A bait hopper's door covers only part of its mouth. This part closes the rest and carries the door's bolt, the bolt's servo and a line hook. Origin: hopper centre, mouth plane; z up, mm.

- Room: x 12.5 to 31.5, y ±100.5. Also close x 10 to 12.5 between y -34.8 and 9.8.
- 2.5 mm screws up into the hopper: (20.9, -63.2), (17, 7.6). 2 mm screws up into the hood, whose 1.2 mm walls stand round this part's edge and keep the bait off the bolt: (20.8, -41), (24.3, 13.3), (27.6, 66).
- Servo ears: z 17.5, holes (20.6, -96.6), (20.6, -68.8).
- Bolt slides 4 mm toward +y at z 1.7. Two toes hang through, x 15 to 20.4, starting at y -57.6 and 58.4, 4 long; above, their stems span x 17.6 to 20.4.
- Return spring: 5 mm across, axis x 23.7, z 4.2, end y 89; 5.5 N.
- Hook cheeks pass down: x 13.3 to 24, y ±4.2; jaw to x 28.5, y ±2. Trap its 2 x 8 pin (x 20.5, z 2.5, along y).
- Loads: door 7.5 N, line 15 N.
- Wet bait. 5,000 yearly.

All the neighbours sit on or pass through one plane, so the base is a flat ABS plate 1.6 mm thick, with its posts and seats moulded on top.

The toes are wider than their stems: 5.4 mm against 2.8 mm. Each slot is therefore 5.9 mm wide, so a toe drops through and then moves 2.6 mm sideways into place. The slots are 8.8 mm long for a 4 mm toe and its 4 mm stroke.

The hook's window takes away most of the plate's width at the middle. A keel 2.4 mm deep along the window's outer edge makes up for some of that. Two small lugs stand 0.2 mm outside the hook's cheeks, in line with the pin, and shut it in.

Two 4.2 mm posts lift the servo's ears to z 17.5; they are cored from below. A block with two side walls seats the return spring and keeps it straight.

CAD program (CadQuery, mm):

```python
"""Latch base. Here the hopper's mouth plane lies at z 11 (MOUTH_Z), so each z is 11 mm more than in the brief."""

from math import radians, tan
import cadquery as cq

FINE_DRAFT = 0.75
RIB = 1.2
PLAY, LEAD_IN = 0.2, 0.3
CLEAR = 2.8
SMALL_BOSS = 4.2
SMALL_PILOT = 1.6
SMALL_CLEAR = 2.2
LONG_DEEP = 6.5  # for 2 x 8 and 2 x 10
RETURN_SPRING = dict(wire=0.5, outer=5, active_coils=11, free_length=23, fitted_length=17)  # 3.3 N on the shut bolt
MOUTH_Z = 11
HINGE_X = -35.8
DOOR_W = 50
SILL_X = HINGE_X + DOOR_W - 1.5
SILL_T = 1.6
SILL_TOP = MOUTH_Z + SILL_T
SILL_OUT, SILL_END = 31.3, 100.3
HOOK_ROOM = (9.8, -35, 10)
SILL_SCREW = (27.6, 66)
HOOD_SCREWS = [(20.9, -63.2), (17, 7.6)]
CATCHES_Y = (-58, 58)
CATCH_W = 5
CATCH_LAP = 2.1
TOE_W = 4
TOE_POST = 2.8
BOLT_X = (17.6, 29.8)
BOLT_T = 2.5
BOLT_END = 72
BOLT_TRAVEL = 4
BOLT_TOP = SILL_TOP + 0.1 + BOLT_T
TOE_X = HINGE_X + DOOR_W + 0.8
LATCH_SERVO = (20.6, -88, 31)
SERVO_EAR_T = 2.5
SERVO_HOLES = (8.6, -19.2)
JAW_X = 20.5
JAW_T = 4
FINGER_R = 8
TIP_X = 13.5
DOWEL_D = 2
CHEEK_X = (TIP_X - PLAY, 24)
CHEEK_Y = JAW_T / 2 + PLAY
CHEEK_T = 2
HOOK_FLOOR = SILL_TOP + 1.4
HOOK_SCREWS = [(20.8, -41), (24.3, 13.3)]


def block(x0, x1, y0, y1, root, tip, draft=FINE_DRAFT):
    """A rib, pad or pocket that narrows from the height root to the height tip."""
    return (
        cq.Workplane("XY", origin=((x0 + x1) / 2, (y0 + y1) / 2, root))
        .rect(abs(x1 - x0), abs(y1 - y0))
        .extrude(tip - root, taper=draft)
    )


def round_post(places, d, root, tip, draft=FINE_DRAFT):
    """Bosses or bores of diameter d at the height tip, wider toward the height root."""
    height = tip - root
    return (
        cq.Workplane("XY", origin=(0, 0, root))
        .pushPoints(places)
        .circle(d / 2 + height * tan(radians(draft)))
        .extrude(height, taper=draft)
    )


APRON = HOOK_ROOM[0] + PLAY, HOOK_ROOM[1] + PLAY, HOOK_ROOM[2] - PLAY  # the sill is wider under the hook's room
SILL_PLAN = [(SILL_X, -SILL_END), (SILL_OUT, -SILL_END), (SILL_OUT, SILL_END), (SILL_X, SILL_END),
             (SILL_X, APRON[2]), (APRON[0], APRON[2]), (APRON[0], APRON[1]), (SILL_X, APRON[1])]
SPRING_X = sum(BOLT_X) / 2

x, y, z = LATCH_SERVO
posts, seat = [(x, y - hole) for hole in SERVO_HOLES], BOLT_END + RETURN_SPRING["fitted_length"]

base = cq.Workplane("XY", origin=(0, 0, MOUTH_Z)).polyline(SILL_PLAN).close().extrude(SILL_T)
base = (
    base.union(round_post(posts, SMALL_BOSS, SILL_TOP, z - SERVO_EAR_T))
    .faces(">Z").workplane(origin=(0, 0, 0))
    .pushPoints(posts)
    .cskHole(SMALL_PILOT, SMALL_PILOT + 2 * LEAD_IN, 90, depth=LONG_DEEP)
    .cut(round_post(posts, 2, MOUTH_Z, z - SERVO_EAR_T - LONG_DEEP - RIB))
)

# the spring's seat and trough
base = base.union(block(SPRING_X - 4, SPRING_X + 4, seat, seat + 2, SILL_TOP, BOLT_TOP + 2.6))
for s in (1, -1):
    base = base.union(block(SPRING_X + s * 2.8, SPRING_X + s * 3.9, seat - 7, seat + 1, SILL_TOP, BOLT_TOP + 1.5))

for y in CATCHES_Y:  # slots for the bolt's toes, which the bolt covers
    near = y + CATCH_W / 2 - CATCH_LAP
    base = base.cut(block(BOLT_X[0] - 0.3, 2 * BOLT_X[0] + TOE_POST - TOE_X + PLAY,
                          near - 0.4, near + TOE_W + BOLT_TRAVEL + 0.4, MOUTH_Z, SILL_TOP, 0))

cheek = CHEEK_Y + CHEEK_T + PLAY  # window for the hook's cheeks and its jaw
base = base.cut(block(CHEEK_X[0] - PLAY, CHEEK_X[1] + PLAY, -cheek, cheek, MOUTH_Z, SILL_TOP, 0))
base = base.cut(block(JAW_X, JAW_X + FINGER_R + 0.3, -CHEEK_Y - PLAY, CHEEK_Y + PLAY, MOUTH_Z, SILL_TOP, 0))

x, half = JAW_X + FINGER_R + 0.3, 12  # a keel makes up for the window
base = base.union(
    cq.Workplane("YZ", origin=(x, 0, 0))
    .polyline([(-half - 4, MOUTH_Z), (-half, MOUTH_Z - 2.4), (half, MOUTH_Z - 2.4), (half + 4, MOUTH_Z)])
    .close()
    .extrude(SILL_T)
)

for s in (1, -1):  # lugs that locate the hook's case and shut its pin in
    base = base.union(block(JAW_X - DOWEL_D / 2, JAW_X + DOWEL_D / 2, s * cheek, s * (cheek + 1.6),
                            SILL_TOP, HOOK_FLOOR, 0))

base = base.cut(round_post([SILL_SCREW, *HOOK_SCREWS], SMALL_CLEAR, MOUTH_Z, SILL_TOP, 0))
base = base.cut(round_post(HOOD_SCREWS, CLEAR, MOUTH_Z, SILL_TOP, 0))

result = base
```
